- Stops plastic blocks, 30 mm wide and 22 mm high, at the end of a conveyor and holds the sensor that reports them.
- Datum: the belt's centre line, at the top of its guides. The belt runs 7.5 mm lower.
- The guides reach from 15.5 to 42.5 mm to each side, with an M4 thread in each at 35 mm.
- The sensor has an M12 x 1 thread 18 mm long in front of a 19 mm collar. It looks back along the belt at the block.
- The belt keeps running under as many as seven waiting blocks, which push with about 1.5 N.
- Blocks must not be marked, nor hit the sensor's lens.
- 60 a year.

Blocks arrive all day at a face that must not mark them, so I make the stop of acetal. It is a bar milled from a sawn block, 85 mm long and 20 x 20 mm in section, and it needs no coating.

The length reaches the outer edges of both guides. Two 4.5 mm holes at ±35 mm take screws down into them. Resting on the guides, the bar has its underside 7.5 mm above the belt, so it meets the upper two thirds of the block.

The M12 x 1 hole runs right through, 9 mm above the underside. That is 16.5 mm above the belt, inside the block's 22 mm. With its collar against the back, the sensor's 18 mm thread ends 2 mm behind the front face, so the block touches plastic and never the lens.

The model, in build123d:

```python
"""End stop."""

from collections import namedtuple
from functools import cache
from build123d import *

LEAD_IN = 0.5  # chamfer on seats and pilots
PITCH = {3: 0.5, 4: 0.7, 5: 0.8, 6: 1, 8: 1.25, 10: 1.5, 12: 1, 16: 1.5, 22: 1.5, 40: 1.5}  # from M12 the fine threads of sensors and bushes
TAP_DRILL = {3: 2.5, 4: 3.3, 5: 4.2, 6: 5, 8: 6.8, 10: 8.5, 12: 11}
CLEAR = {3: 3.4, 4: 4.5, 5: 5.5, 6: 6.6, 8: 9, 10: 11}
BELT_W = 54
GUIDE = (15, 9)
STOP_SIZE = (20, 20)
X, Y, Z = Vector(1, 0, 0), Vector(0, 1, 0), Vector(0, 0, 1)
Cut = namedtuple("Cut", "kind at into d depth core across", defaults=(0, None))
OBLONG = ("face", "pocket", "slot")


def frame(at, z, x=None):
    z = Vector(z)
    return Plane(Vector(at), x_dir=x or (Y if abs(z.X) > 0.9 else X), z_dir=z).location


def point(place, at):
    return (place * Pos(Vector(at))).position


def way(place, direction):
    return point(place, direction) - place.position


def cuts(kind, place, spots, d, depth, core=0, z=0):
    """One feature at each spot of a face whose outward normal is the z of place."""
    return [Cut(kind, point(place, (*s, z)), way(place, -Z), d, depth, core, way(place, X)) for s in spots]


def pitch_of(cut):
    return cut.core or PITCH[cut.d]


def drilled_depth(cut):
    return cut.depth + 2.5 * pitch_of(cut) if cut.kind == "tap" else cut.depth + 0.6 * (cut.kind == "ream")


def tool(cut):
    """The room that a feature takes out."""
    kind, depth, r = cut.kind, cut.depth, 0 if cut.kind in OBLONG else cut.d / 2
    with BuildPart() as room:
        if not r:
            with BuildSketch():
                if kind == "slot":
                    SlotOverall(max(cut.d), min(cut.d), rotation=90 * (cut.d[0] < cut.d[1]))
                else:
                    RectangleRounded(*cut.d, cut.core) if cut.core else Rectangle(*cut.d)
            extrude(amount=depth)
        else:
            core = TAP_DRILL[cut.d] / 2 if kind == "tap" else r - 0.1 * (kind == "ream")
            end, inner = drilled_depth(cut), cut.core / 2
            if kind == "sink":
                outline = [(0, 0), (r, 0), (0, r)]
            elif kind == "seat":
                outline = [(0, 0), (r + LEAD_IN, 0), (r, LEAD_IN), (r, depth), (0, depth)]
            elif kind == "spigot":
                outline = [(inner - LEAD_IN, 0), (r, 0), (r, depth), (inner, depth), (inner, LEAD_IN)]
            elif kind == "shoulder":
                outline = [(inner, 0), (r, 0), (r, depth), (inner, depth)]
            elif kind in ("tap", "ream"):
                outline = [(0, 0), (r, 0), (r, depth), (core, depth), (core, end), (0, end + 0.6 * core)]
            else:
                outline = [(0, 0), (r, 0), (r, depth), (0, depth + 0.6 * r * (kind == "blind"))]
            with BuildSketch(Plane.XZ):
                Polygon(*outline, align=None)
            revolve(axis=Axis.Z)
    return frame(cut.at, cut.into, cut.across) * room.part


def machine(features):
    """Takes the features out of the part that is being built."""
    add([tool(cut) for cut in features], mode=Mode.SUBTRACT)


def plate(outline, t, features=()):
    with BuildPart() as piece:
        extrude(outline, amount=t, dir=Z)
        if features:
            machine(features)
    return piece.part


def blank(w, h, r=2, x=0, y=0, holes=(), slots=(), windows=()):
    """A flat outline with round holes (x, y, d), slots (x, y, length, width, angle) and windows (x, y, w, h, r)."""
    with BuildSketch() as flat:
        with Locations((x, y)):
            RectangleRounded(w, h, r) if r else Rectangle(w, h)
        for *at, d in holes:
            with Locations(tuple(at)):
                Circle(d / 2, mode=Mode.SUBTRACT)
        for *at, length, width, angle in slots:
            with Locations(tuple(at)):
                SlotOverall(length, width, rotation=angle, mode=Mode.SUBTRACT)
        for *at, wide, high, radius in windows:
            with Locations(tuple(at)):
                RectangleRounded(wide, high, radius, mode=Mode.SUBTRACT)
    return flat.sketch


def top(z):
    return Pos(0, 0, z)


def pair(pitch):
    return -pitch / 2, pitch / 2


GUIDE_CENTRE = (BELT_W + 1 + GUIDE[0]) / 2
STOP_W = 2 * GUIDE_CENTRE + GUIDE[0]
END_STOP_CUTS = (cuts("drill", top(STOP_SIZE[1]), [(x, 0) for x in pair(2 * GUIDE_CENTRE)], CLEAR[4], STOP_SIZE[1])
                 + [Cut("thread", Vector(0, STOP_SIZE[0] / 2, STOP_SIZE[1] / 2 - 1), -Y, 12, STOP_SIZE[0], 0, X)])


def end_stop_outline():
    return blank(STOP_W, STOP_SIZE[0], 0)


@cache
def make_end_stop():
    return plate(end_stop_outline(), STOP_SIZE[1], END_STOP_CUTS)


result = make_end_stop()
```
